A steering gearmotor of 5.6 kg stands upright on a tow tractor's drive plate, and this part carries it on three posts, 24 mm across, each with an M10 screw down its middle. From the motor's axis, with x pointing away from the ring gear it drives, the posts stand at (0, ±62) and (60, 0) mm; the reducer has a 60 mm spigot, 3 mm deep, and four M6 threads on a 76 mm circle at 45°. The pinion pulls sideways with up to 3,300 N, 22 mm below the part, and its backlash must be adjustable by up to 1 mm on assembly. A key must still reach two M10 cap screws at (-25, ±55) from above, with heads 16 mm across. It works indoors near open grease; 150 a year.

The part has to hold a gear centre, so it is a stiff flat plate: 12 mm S235, with its outline laser-cut. The spigot's bore and all holes are then milled in one set-up, which keeps the motor square and in place to its screws.

The post holes are 12 mm for M10 screws, so the whole plate shifts 1 mm any way to set the backlash, then friction holds it. Each M10 screw, at about 25 kN, holds 25 x 0.12 = 3 kN. The pull of 3.3 kN puts 1.1 kN on each. It acts at the pinion's teeth, 52.5 mm from the middle of the three screws, so it also twists the plate with 3.3 x 52.5 = 173 N m; that puts up to 173 x 65 / (2 x 65² + 40²) = 1.1 kN more on the two screws that stand 65 mm out. Together that is 2.2 kN at most, so the plate stays put, with a reserve of 1.4.

The outline follows the three posts. On the ring gear's side both corners are cut away behind x = -14 and outside y = ±42, which clears the two screw heads by 3 mm, or 2 mm with the plate fully shifted. The gearmotor can then stay in place while those screws are tightened. Zinc plating keeps off rust.

CAD program (CadQuery, mm):

```python
"""Steering mount."""

import cadquery as cq

MOUNT_HOLE = 12
POSTS = [(0, -62), (0, 62), (60, 0)]
MOUNT_NOTCH = (-14, 42)  # leaves the key's way to the slewing screws open
MOUNT_T = 12
REDUCER_PILOT = 60
REDUCER_PCD = 76
CLEAR = {3: 3.4, 4: 4.5, 5: 5.5, 6: 6.6, 8: 9, 10: 11, 12: 13.5, 16: 17.5}
BORE_LEAD = 0.5


def mount_outline(back, front):
    """Corners (u, v, radius) of the plate, symmetric about X."""
    x, y = MOUNT_NOTCH
    side = [(-back, y, 10), (x, y, 8), (x, 80, 10), *front]
    return side + [(u, -v, r) for u, v, r in side[::-1]]


corners = mount_outline(44, [(20, 80, 12), (76, 22, 12)])

plate = cq.Workplane("XY").polyline([(u, v) for u, v, r in corners]).close().extrude(MOUNT_T)
for u, v, r in corners:
    plate = plate.edges(cq.selectors.NearestToPointSelector((u, v, MOUNT_T / 2))).fillet(r)

plate = plate.faces(">Z").workplane(origin=(0, 0, 0)).hole(REDUCER_PILOT)
plate = (
    plate.faces(">Z")
    .edges("%CIRCLE")
    .edges(cq.selectors.RadiusNthSelector(-1))
    .chamfer(BORE_LEAD)
)

result = (
    plate.faces(">Z")
    .workplane(origin=(0, 0, 0))
    .polarArray(REDUCER_PCD / 2, 45, 360, 4)
    .hole(CLEAR[6])
    .faces(">Z")
    .workplane(origin=(0, 0, 0))
    .pushPoints(POSTS)
    .hole(MOUNT_HOLE)
)
```
